When a lighter's lid opens, this part must turn the spark wheel with it; when the lid shuts, it must slip back over two ratchet teeth. It lies on the inner face of the lid's right ear, on a 1.94 mm axle, with a 1.2 mm peg, 0.4 mm high, 2.7 mm behind the axle to key it. The wheel's hub comes within 0.22 mm of that face. Nine ratchet teeth on the wheel's side lie between radii of 3 and 3.75 mm; their tips are 0.54 mm from the ear and their roots 1.04 mm. The driving faces are flat, parallel to a radius and 1.8 mm from it. The flint resists with up to 25 N mm. It has to last 10,000 openings, and 20,000 are needed a year.

With 0.22 mm beside the hub there is no room for a pivoted pawl and a spring, so one piece of strip does both. It is stamped from hard 301 spring steel, 0.13 mm thick.

A flat plate sits on axle and peg. Below it, past a 0.5 mm slit, an arm 1.1 mm wide runs forward for 4.4 mm and leans 10.7 degrees toward the wheel. Its tip ends 1.8 mm in front of the axle, flat against a tooth's face and 0.08 mm clear of the root.

The thickness is a compromise. Driving 25 N mm at about 2.85 mm puts 9 N along the arm, which as a strut with hinged ends buckles at about 19 N. Thicker strip would push harder but be strained more when it rides over the teeth; I estimate 880 MPa there already, which is why the strip must be hard. The neck behind the slit is 1.6 mm wide.

CAD program (OpenSCAD, mm):

```openscad
// Pawl. The face against the ear is z = 0; the arm leans toward -z.

$fn = 96;
eps = 0.001;

PLAY = 0.1;
AXLE_EYE = 2.1;
YOKE_T = 0.76;
EAR_RIGHT = 3.6;
EAR_REAR = 4.4;
PEG_D = 1.2;
PAWL_PEG = 2.7;
WHEEL_W = 3.3;
WHEEL_X = -1.5;
RATCHET_FACE = -1.8;
PAWL_T = 0.13;
PAWL_BEND = 0.6;
ARM_IN = 2.2;
ARM_OUT = 3.3;
ARM_ROOT = 2.6;
PAWL_HUB = 1.7;
PAWL_SLIT = 2.8;
ARM_LIFT = 0.08;
PAWL_X = EAR_RIGHT - YOKE_T;
ARM_ANGLE = atan2(PAWL_X - PAWL_T - WHEEL_X - WHEEL_W - ARM_LIFT, ARM_ROOT - RATCHET_FACE);
PAWL = [[-PAWL_HUB, PAWL_HUB, 1.5], [-PAWL_HUB, -PAWL_HUB, 1.5], [PAWL_SLIT, -PAWL_HUB, 0.24], [PAWL_SLIT, -ARM_IN, 0.24],
        [RATCHET_FACE, -ARM_IN], [RATCHET_FACE, -ARM_OUT], [EAR_REAR, -ARM_OUT, 1.5], [EAR_REAR, PAWL_HUB, 1.5]];

function xy(c) = [c[0], c[1]];
function unit(v) = v / norm(v);

// The arc that rounds a square corner p, with a and b pointing along its sides.
function rounded(p, a, b, r) =
    [for (i = [0 : $fn / 4]) let (t = 360 * i / $fn)
        p + r * (a + b) - r * (b * cos(t) + a * sin(t))];

// A block below z = 0 from corners, rounded where they carry a radius.
module outline(corners, depth) {
    n = len(corners);
    points = [for (i = [0 : n - 1])
        let (c = corners[i],
             p = xy(c),
             a = unit(xy(corners[(i + n - 1) % n]) - p),
             b = unit(xy(corners[(i + 1) % n]) - p))
        each (len(c) == 3 ? rounded(p, a, b, c[2]) : [p])];
    translate([0, 0, -depth])
        linear_extrude(depth + eps)
            polygon(points);
}

middle = -PAWL_T / 2;
drop = (ARM_ROOT + EAR_REAR) * tan(ARM_ANGLE);
bend_x = ARM_ROOT + (PAWL_BEND + PAWL_T / 2) * tan(ARM_ANGLE / 2);
bend_z = -PAWL_T - PAWL_BEND;
bend_steps = 8;

// The point at a distance from (x, z), square to the leaning arm.
function off_arm(x, z, distance, lean = ARM_ANGLE) =
    [x - distance * sin(lean), z + distance * cos(lean)];

module arm() {
    translate([0, -ARM_IN + 2 * eps, 0])
        rotate([90, 0, 0])
            linear_extrude(ARM_OUT - ARM_IN + 3 * eps)
                polygon([
                    [EAR_REAR + eps, 0],
                    [bend_x, 0],
                    for (i = [1 : bend_steps])
                        off_arm(bend_x, bend_z, PAWL_BEND + PAWL_T, ARM_ANGLE * i / bend_steps),
                    off_arm(-EAR_REAR, middle - drop, PAWL_T / 2),
                    off_arm(-EAR_REAR, middle - drop, -PAWL_T / 2),
                    for (i = [bend_steps : -1 : 1])
                        off_arm(bend_x, bend_z, PAWL_BEND, ARM_ANGLE * i / bend_steps),
                    [bend_x, -PAWL_T],
                    [EAR_REAR + eps, -PAWL_T]
                ]);
}

module plate() {
    translate([-EAR_REAR, -ARM_IN + eps, -PAWL_T])
        cube([2 * EAR_REAR + eps, 2 * ARM_IN, PAWL_T]);
}

module blank() {
    difference() {
        outline(PAWL, drop);
        translate([0, 0, -drop - eps])
            cylinder(d = AXLE_EYE, h = drop + 3 * eps);
        translate([PAWL_PEG, 0, -drop - eps])
            cylinder(d = PEG_D + PLAY, h = drop + 3 * eps);
    }
}

module pawl() {
    intersection() {
        union() {
            arm();
            plate();
        }
        blank();
    }
}

pawl();
```
